Each rotor blade of a 300 kg helicopter drone hangs on one piece that must let it change pitch and flap, without bearings. Radii are from the rotor axis.

- Hub: a slot 20 mm high and 36.1 mm wide, from radius 37, where it ends in a half circle, to 82. One fitted bolt with an 11 mm shank, at radius 66.
- Blade clamp: starts at radius 290, with its web at 380.5; 40 mm wide, with a 16 mm gap, whose inner corners are rounded to 6.5 mm and begin at 374. Two 9 mm shanks at 307 and 343.
- Pitch lever: a fork 20 mm wide with a 16 mm gap, 45 mm ahead of the blade axis. M6 bolts at 306 and 340.
- Pull: 19 kN at 814 rpm, 27 kN at 20% overspeed.
- Motion: twist from -12 to +18 degrees, changing ±4 degrees every turn; flap up to ±4 degrees.
- Salt air, rain. 144 a year.

The part must be strong along the blade yet soft in twist. Metal is too stiff: at the same twist its stress would be several times higher. I order the laminate by grade, unidirectional E-glass epoxy with 80% of the plies along the beam and 20% at ±45 degrees. A paper or cotton phenolic would break.

From radius 200 toward the clamp the beam is 32 x 16 mm. Three slits from radius 96 to 280 split it into four strips that twist easily. They leave 344 mm², so 27 kN gives 79 MPa. Bending and twist add more; I estimate 207 ± 103 MPa in cruise, to be tested.

Bending grows toward the hub, so the root thickens to 20 mm and widens to 36 mm. The bolt bears with 27,000 / (11 x 20) = 123 MPa, and 29 mm of laminate lies behind its centre.

The outer end widens to 40 mm for the clamp, with an ear for the lever. Its end at radius 375 reaches 1 mm past the start of the clamp's rounded corners, so its upper and lower edges have a 1 mm chamfer: a square end would stop up to 1 mm short, and the 9 mm holes wouldn't line up. All of it is milled from flat plate, with bolt holes that match the fitted shanks. Milling leaves cut fibres open to rain and salt, which weaken the glass, so I have thin epoxy resin brushed into every milled face and slit, wiped off and cured before assembly. The bolt holes stay free of resin, to keep their fit; the bolts are set in wet sealant, which closes them.

The model, in CadQuery:

```python
"""Flexbeam. Twists for pitch along its slits, and bends for flap and lag; it thickens toward the hub, as the bending grows. Thin epoxy resin seals its milled faces and slits."""

import math
import cadquery as cq

CLOSE = {6: 6.4, 8: 8.4, 10: 10.5}
FITTED = {8: (9, 30.5), 10: (11, 32.5)}
BEAM_BOLTS = (307, 343)
LEVER_BOLTS = (306, 340)
ROOT_BOLT = 66
BEAM_W, BEAM_T, BEAM_END, BEAM_EAR = 32, 16, 375, (292, 355)
PADDLE_W, PADDLE_T, PADDLE_X, BEAM_TAPER = 36, 20, (37, 86, 110), (100, 200)  # the beam's root: where it starts, and from where to where it narrows and thins
BEAM_SLITS, SLIT_W, SLIT_Y = (96, 280), 3.5, (-9, 0, 9)
CLAMP_W = 40
END_CHAMFER = 1  # keeps the outer end clear of the clamp's rounded corners
LINK_AT = (108, 45)  # pitch link: along the blade, ahead of it
LEVER_W = 20


def both_sides(half):
    """The corners of a polygon that is symmetric about its first axis."""
    return [*half, *((x, -y) for x, y in half[::-1])]


def rounded(profile, before, point, after):
    """Draws on to a corner (x, y, corner radius) and around it."""
    here, radius = cq.Vector(*point[:2]), point[2]
    a, b = (cq.Vector(*before[:2]) - here).normalized(), (cq.Vector(*after[:2]) - here).normalized()
    angle = a.getAngle(b) / 2
    back = radius / math.tan(angle)
    start, end = here + a * back, here + b * back
    middle = here + (a + b).normalized() * (radius / math.sin(angle) - radius)
    return profile.lineTo(start.x, start.y).threePointArc((middle.x, middle.y), (end.x, end.y))


def drilled(places, d):
    return cq.Workplane("XY").workplane(offset=-PADDLE_T).pushPoints(places).circle(d / 2).extrude(2 * PADDLE_T)


half, paddle, wide, ear, (root, first, last) = BEAM_W / 2, PADDLE_W / 2, CLAMP_W / 2, LINK_AT[1] + LEVER_W / 2, PADDLE_X

corners = [
    (first, -paddle, 60), (last, -half, 60),
    (BEAM_EAR[0] - 20, -half, 30), (BEAM_EAR[0], -wide, 30), (BEAM_END, -wide, 3), (BEAM_END, wide, 3),
    (BEAM_EAR[1], wide, 7), (BEAM_EAR[1], ear, 8), (BEAM_EAR[0], ear, 3), (BEAM_EAR[0], half, 16),
    (last, half, 60), (first, paddle, 60),
]
profile = (
    cq.Workplane("XY")
    .workplane(offset=-PADDLE_T / 2)
    .moveTo(root + paddle, paddle)
    .threePointArc((root, 0), (root + paddle, -paddle))
)
for before, point, after in zip([(root, -paddle), *corners], corners, [*corners[1:], (root, paddle)]):
    profile = rounded(profile, before, point, after)
beam = profile.close().extrude(PADDLE_T)

thickness = (
    cq.Workplane("XZ")
    .workplane(offset=-2 * ear)
    .polyline(both_sides([
        (0, PADDLE_T / 2), (BEAM_TAPER[0], PADDLE_T / 2), (BEAM_TAPER[1], BEAM_T / 2),
        (BEAM_END - END_CHAMFER, BEAM_T / 2), (BEAM_END + END_CHAMFER, BEAM_T / 2 - 2 * END_CHAMFER),
    ]))
    .close()
    .extrude(4 * ear)
)
slits = (
    cq.Workplane("XY")
    .workplane(offset=-PADDLE_T)
    .pushPoints([(sum(BEAM_SLITS) / 2, y) for y in SLIT_Y])
    .slot2D(BEAM_SLITS[1] - BEAM_SLITS[0], SLIT_W)
    .extrude(2 * PADDLE_T)
)
beam = (
    beam.intersect(thickness)
    .cut(slits)
    .cut(drilled([(ROOT_BOLT, 0)], FITTED[10][0]))
    .cut(drilled([(x, 0) for x in BEAM_BOLTS], FITTED[8][0]))
    .cut(drilled([(x, LINK_AT[1]) for x in LEVER_BOLTS], CLOSE[6]))
)

result = beam
```
